A graphite piston, 12.6 mm across, drives a small hot-air engine through a link. This part ties the two together inside the hollow piston. Heights are from the floor of the piston's hollow.

- Piston: the hollow is 10 mm wide and 7 mm deep. The crown below the floor is 4 mm thick, with an M3 hole right through it. Nothing may stand out below.
- Link: 0.8 mm thick, with a rounded end of 4.2 mm, swinging 5.6° to each side. Its pin's centre lies 4 mm up.
- Pin: 2 × 6 mm, grooved over half its length. It must stay inside the hollow.
- Load: 0.6 N, up and down. Graphite is brittle, so the joint may not wedge it apart.
- The moving mass should stay low: 1.5 g at most for this part.
- 20,000 a year.

The fork is turned from free-cutting brass, which takes a clean small thread, then slit and cross-reamed. At about 1 g it is heavier than aluminium would be, but within the limit.

Its body is 5 mm across and 7 mm long, level with the piston's rim. It sits on the hollow's floor with a flat shoulder, so tightening presses squarely on the graphite. Below the shoulder, a plain neck of 2.2 mm, 1 mm long, gives the thread a run-out and lets the shoulder seat. The M3 stud ends level with the crown's underside, 4 mm down, and fills the hole.

The slot is 0.9 mm wide and 5.6 mm deep. It keeps the link upright and leaves 0.5 mm under its rounded end. The pin sits 3 mm below the top and stands out by 1 mm on one side, still more than 1 mm from the graphite. A countersink leads it in.

The model, in OpenSCAD:

```openscad
// Piston fork.

$fn = 96;

PIN_D = 2;
PIN_MOUTH = 2.6;
EDGE = 0.2;
CLEVIS_D = 5;
CLEVIS_CHAMFER = 0.6;
PIN_BELOW_TOP = 3;
SLOT_W = 0.9;
SLOT_DEPTH = 5.6;
// its pin lies within the piston's skirt
FORK_L = 7;
FORK_STUD = 3;
FORK_STUD_L = 4;
FORK_NECK_D = 2.2;
FORK_NECK_L = 1;

eps = 0.01;

// A round bar, slit at its top for a link and cross-reamed for a DIN 1472 pin of 2, which grips in the front cheek.
module slotted_end(length) {
    difference() {
        rotate_extrude()
            polygon([
                [0, 0],
                [CLEVIS_D / 2, 0],
                [CLEVIS_D / 2, length - CLEVIS_CHAMFER],
                [CLEVIS_D / 2 - CLEVIS_CHAMFER, length],
                [0, length]
            ]);

        // slot
        translate([-CLEVIS_D / 2 - eps, -SLOT_W / 2, length - SLOT_DEPTH])
            cube([CLEVIS_D + 2 * eps, SLOT_W, SLOT_DEPTH + eps]);

        // pin hole, countersunk at the front
        translate([0, -CLEVIS_D / 2, length - PIN_BELOW_TOP])
            rotate([-90, 0, 0]) {
                translate([0, 0, -eps])
                    cylinder(h = CLEVIS_D + 2 * eps, d = PIN_D);
                translate([0, 0, -eps])
                    cylinder(h = PIN_MOUTH / 2 + eps, r1 = PIN_MOUTH / 2 + eps, r2 = 0);
            }
    }
}

module fork() {
    union() {
        slotted_end(FORK_L);

        // neck
        translate([0, 0, -FORK_NECK_L - eps])
            cylinder(h = FORK_NECK_L + 2 * eps, d = FORK_NECK_D);

        // stud
        rotate_extrude()
            polygon([
                [0, -FORK_STUD_L],
                [FORK_STUD / 2 - EDGE, -FORK_STUD_L],
                [FORK_STUD / 2, -FORK_STUD_L + EDGE],
                [FORK_STUD / 2, -FORK_NECK_L],
                [0, -FORK_NECK_L]
            ]);
    }
}

fork();
```
